- Holds and insulates the contact fingers with which a 600 V, 60 A switch unit plugs into a busway outlet.
- Datum: x and z from the outlet's datum; y from the outer face of the box's floor, negative toward the busway (mm).
- Box floor: 1.5 thick, earthed steel, with a window from x -100.3 to 128.3, z ±33.3. M4 studs at x -55 and 80, z ±40.
- Phase fingers at x/z -73/-8, 45/9 and 101/2: two leaves back to back, 3 thick together, bulging to 8.8 and 22 wide below. Their ears are 30 wide, from y 4.6 to 8.4.
- Earth fingers at -79/16 and -31/16: one leaf each, 3 further out, carried by a strap from behind.
- A flat cover closes the back at y 8.5, with one more M4 screw at 98/-14.
- Live metal 12.7 from earthed metal.
- Indoor, warm. 2,000 a year.

Five fingers need exact places and insulation between them, which one moulding gives. PBT-GF30 V0 is stiff when warm and puts out its own flame.

A shroud passes through the box's window and surrounds the fingers down to y -22. Dividers make six pockets, so each finger has its own; the sixth stays empty. With 1° of draft the shroud's walls grow from 1.8 mm at the mouth to 2.6 at the root.

Inside the box a flange of 235 x 92 mm rests on the floor and takes the four studs. Its 3 mm floor has 24 x 13 mm openings: a phase finger drops through, and its 30 mm ears land on the edges. Small posts leave 3.1 mm for the two leaves and keep them together. The earth fingers sit in narrower slots cut right through, so they can stand 3 mm further out.

The weak point is insulation. The outer ears are 12.3 mm along and 3.1 mm up from the window's edge, which makes 12.7 mm and leaves no margin.

CAD program (CadQuery, mm):

```python
"""Finger base."""

import math
import cadquery as cq

SHEET = 1.5
SIDES = (-1, 1)
SHROUD_X, SHROUD_Z, SHROUD_Y, DIVIDERS = (-100, 128), 33, -22, (-50, 13, 76)
PHASES, EARTHS, NEUTRAL = [(-73, -8), (101, 2), (45, 9)], [(-79, 16), (-31, 16)], (-20, -8)
FLOOR_Y = 4.5
COVER_Y = 8.5
BASE_FLANGE, BASE_STUDS = (-101, 134, -46, 46), [(x, s * 40) for x in (-55, 80) for s in SIDES]
POCKET_SCREW = (98, -14)
CONTACT_T = 1.5
DRAFT = 1
LEAN = (SHEET - SHROUD_Y) * math.tan(math.radians(DRAFT))  # draft over the shroud's depth


def mirrored(*half):
    """A path and its mirror image about u = 0."""
    return [(-u, *rest) for u, *rest in half[::-1]] + list(half)


def shroud_plan(inset):
    return (
        cq.Sketch()
        .push([(sum(SHROUD_X) / 2, 0)])
        .rect(SHROUD_X[1] - SHROUD_X[0] - 2 * inset, 2 * (SHROUD_Z - inset))
        .reset()
        .vertices()
        .fillet(3 - inset)
        .reset()
        .push([(DIVIDERS[1], s * SHROUD_Z) for s in SIDES])
        .circle(14 + inset, mode="s")
        .reset()
        .vertices(cq.selectors.BoxSelector((DIVIDERS[1] - 20, -40, -1), (DIVIDERS[1] + 20, 40, 1)))
        .fillet(5 - inset)
        .reset()
    )


def shroud_block(sheet_inset, end_inset):
    """The shroud's plan, lofted from the sheet to the shroud's end."""
    end = shroud_plan(end_inset).moved(cq.Location(cq.Vector(0, 0, SHEET - SHROUD_Y)))
    return (
        cq.Workplane("XZ", origin=(0, SHEET, 0))
        .placeSketch(shroud_plan(sheet_inset), end)
        .loft(ruled=True)
    )


x0, x1, z0, z1 = BASE_FLANGE
length, width, middle = x1 - x0, z1 - z0, (x0 + x1) / 2

# six pockets
pockets = shroud_block(2.2 + LEAN, 2.2)
for u in DIVIDERS:
    divider = (
        cq.Workplane("XY")
        .polyline([
            (u - 0.9, SHROUD_Y),
            (u + 0.9, SHROUD_Y),
            (u + 0.9 + LEAN, SHEET),
            (u - 0.9 - LEAN, SHEET),
        ])
        .close()
        .extrude(z1, both=True)
    )
    pockets = pockets.cut(divider)
long_divider = (
    cq.Workplane("YZ", origin=(x0, 0, 0))
    .polyline([(SHROUD_Y, 8.4), (SHROUD_Y, 10.2), (SHEET, 10.2 + LEAN), (SHEET, 8.4 - LEAN)])
    .close()
    .extrude(DIVIDERS[1] - x0)
)
pockets = pockets.cut(long_divider)

flange = (
    cq.Workplane("XZ", origin=(middle, SHEET, 0))
    .placeSketch(cq.Sketch().rect(length, width).vertices().fillet(4).reset())
    .extrude(SHEET - COVER_Y, taper=DRAFT)
)
# room for the fingers' ears
room = (
    cq.Workplane("XZ", origin=(middle, COVER_Y, 0))
    .placeSketch(cq.Sketch().rect(length - 5, width - 5).vertices().fillet(1.5).reset())
    .extrude(COVER_Y - FLOOR_Y, taper=DRAFT)
)

bosses = (
    cq.Workplane("XZ", origin=(0, FLOOR_Y, 0))
    .pushPoints(BASE_STUDS + [POCKET_SCREW])
    .circle(4.5)
    .extrude(FLOOR_Y - COVER_Y, taper=DRAFT)
)
# posts steady the ears
posts = (
    cq.Workplane("XZ", origin=(0, FLOOR_Y, 0))
    .pushPoints([
        (u + s * 14, v + t * (CONTACT_T + 1.3)) for u, v in PHASES for s in SIDES for t in SIDES
    ])
    .rect(3, 2.5)
    .extrude(FLOOR_Y - COVER_Y, taper=DRAFT)
)

holes = (
    cq.Workplane("XZ", origin=(0, SHEET, 0))
    .pushPoints(BASE_STUDS + [POCKET_SCREW])
    .circle(4.5 / 2)
    .extrude(SHEET - COVER_Y)
)
slots = (
    cq.Workplane("XZ", origin=(0, SHEET, 0))
    .pushPoints(PHASES + [NEUTRAL])
    .rect(24, 13)
    .extrude(SHEET - COVER_Y)
)

base = (
    shroud_block(0, LEAN)
    .cut(pockets)
    .union(flange.cut(room))
    .union(bosses)
    .union(posts)
    .cut(holes)
    .cut(slots)
)
for u, v in EARTHS:
    earth = (
        cq.Workplane("XZ", origin=(u, SHEET, v))
        .polyline(mirrored((15.2, -0.2), (15.2, CONTACT_T + 0.2), (12, CONTACT_T + 0.2), (12, 4.7)))
        .close()
        .extrude(SHEET - COVER_Y)
    )
    base = base.cut(earth)

result = base
```
